The operator of a sack filler takes a new sack every minute or so. A bundle of empties should stand ready behind the machine's cabinet.

- Bundle: about 100 paper sacks on edge, up to 240 mm thick, 20 kg. The sacks are longer than the holder and may stick out at its ends.
- It hangs on the cabinet's flat steel back wall, 720 mm long. Positions count from the wall's middle and the cabinet's base.
- Two stays rise from the wall and meet its underside 895 mm up, 371 and 395 mm to the right; each is 12 mm wide.
- A control station ends 216 mm left of the middle; leave 100 mm beside it for a hand.
- A control desk starts 490 mm to the right and rises past the holder's floor.
- Ventilation slots start 1,134 mm up and stay open.
- Someone may lean on the front edge with 300 N.
- Painted with the cabinet. 20 a year.

A U-shaped channel holds the bundle from both sides and lets long sacks stick out at its open ends. It is one piece of 3.04 mm S235, laser-cut with two bends, welded to the wall and the stays and painted with them.

Outside it is 270 mm wide, which leaves 264 mm for a 240 mm bundle. The sides are 215 mm high and end 910 mm up, 224 mm below the ventilation slots. The left end stops 100 mm from the middle, leaving 116 mm beside the control station. Sacks pushed up to the desk leave the hand its 100 mm if they are no longer than 490 + 116 = 606 mm; longer ones reach into it.

The bend at the wall works hardest. A 20 kg bundle at mid-width and 300 N on the front edge give 27 + 81 = 108 N·m. Over the 460 mm of floor that the wall backs, that is 152 MPa, below the steel's 235 MPa.

At the right the floor ends at 410 mm, just past the stays, and the sides rake outward to 475 mm at the top.

The bundle sets the tray's height, for it stands taller than the sides. Paper sacks this long are some 400 mm high on edge. With the tray's underside 695 mm up, they stand 698 mm up and end at 1,098 mm, 36 mm below the ventilation slots. On a tray 895 mm up, where the stays end now, they would reach 164 mm past the slots' lower edge. Sacks over 436 mm high would still cover slots: for them the tray must be welded lower again, by their height less 436 mm, and the stays cut to match.

The stays' designer is asked to make them 200 mm shorter, so that they meet the underside 695 mm up, still 371 and 395 mm to the right. They keep their feet, 375 mm up: moved down whole, they would end at 375 - 200 = 175 mm and run into the ledge along the wall, whose top is 253 mm up.

The part in OpenSCAD (millimetres):

```openscad
/*
Sack tray.

x counts from the wall's middle, to the right as seen from the machine's front;
y from the tray's mid-width, with the wall at -135;
z from the tray's underside, 695 above the cabinet's base,
which keeps sacks up to 436 high clear of the wall's ventilation slots.
*/

$fn = 96;

T3 = 3.04;
TRAY_X = [-100, 475];
TRAY_Z = [695, 910];
TRAY_DEEP = 270;
STAY_X = 395;

long = TRAY_X[1] - TRAY_X[0];
high = TRAY_Z[1] - TRAY_Z[0];
eps = 1;

// Rectangle standing on y = 0, with its two lower corners rounded
module round_bottom(wide, tall, r) {
    hull() {
        for (side = [-1, 1])
            translate([side * (wide / 2 - r), r])
                circle(r = r);
        translate([-wide / 2, r])
            square([wide, tall - r]);
    }
}

// Sheet with bends of one thickness inside
module channel() {
    translate([TRAY_X[0], 0, 0])
        rotate([90, 0, 90])
            linear_extrude(height = long)
                difference() {
                    round_bottom(TRAY_DEEP, high, 2 * T3);
                    translate([0, T3])
                        round_bottom(TRAY_DEEP - 2 * T3, high - T3 + eps, T3);
                }
}

module front() {
    start = STAY_X + 15;
    slope = (high - 20) / (TRAY_X[1] - start);

    rotate([90, 0, 0])
        linear_extrude(height = 2 * TRAY_DEEP, center = true)
            polygon([
                [start, -eps],
                [TRAY_X[1] + eps, -eps],
                [TRAY_X[1] + eps, high + slope * eps],
                [start, 20]
            ]);
}

difference() {
    channel();
    front();
}
```
